In a cycloid reducer forty rolling elements stand in a fixed steel ring and take the push of two lobed discs. Each lies loose in a groove of 5 mm diameter that holds slightly less than half of it, and must turn there without sideways play. Two bearing rings, 20.6 mm apart, close the groove's ends. The worst load is about 1,400 N, at an emergency stop. Any gap between lobe and pin becomes lost motion at the output, where a few thousandths of a millimetre count, while grooves and lobes vary slightly from one reducer to the next. They run in grease; 120,000 are needed a year.

A plain cylinder does the job, so the effort goes into diameter and hardness. At 120,000 a year I crop the blanks from 100Cr6 wire and square them in a closed die, which wastes almost nothing. They are hardened to 61 HRC for the line contact with the lobes.

Centreless grinding brings them to 5 mm, and they are sorted in classes of 0.001 mm. Each reducer takes the class that gives its lobes the right play, which is cheaper than holding every groove and disc to the same thousandth.

The length is 20.5 mm, with both ends ground: 0.1 mm of end play lets the pin turn between the bearing rings. Edges are rounded by 0.3 mm, so no sharp corner scrapes the groove or the rings.

CAD program (OpenSCAD, mm):

```openscad
// Ring pin.

$fn = 96;

small_edge = 0.3;
pin_d = 5;
pin_l = 20.5;  // diameter sorted in classes of 0.001; each reducer takes the class that leaves its flanks their relief

module pin() {
    rotate_extrude()
        intersection() {
            offset(r = small_edge)
                offset(delta = -small_edge)
                    translate([-pin_d / 2, 0])
                        square([pin_d, pin_l]);
            square([pin_d, pin_l]);
        }
}

pin();
```
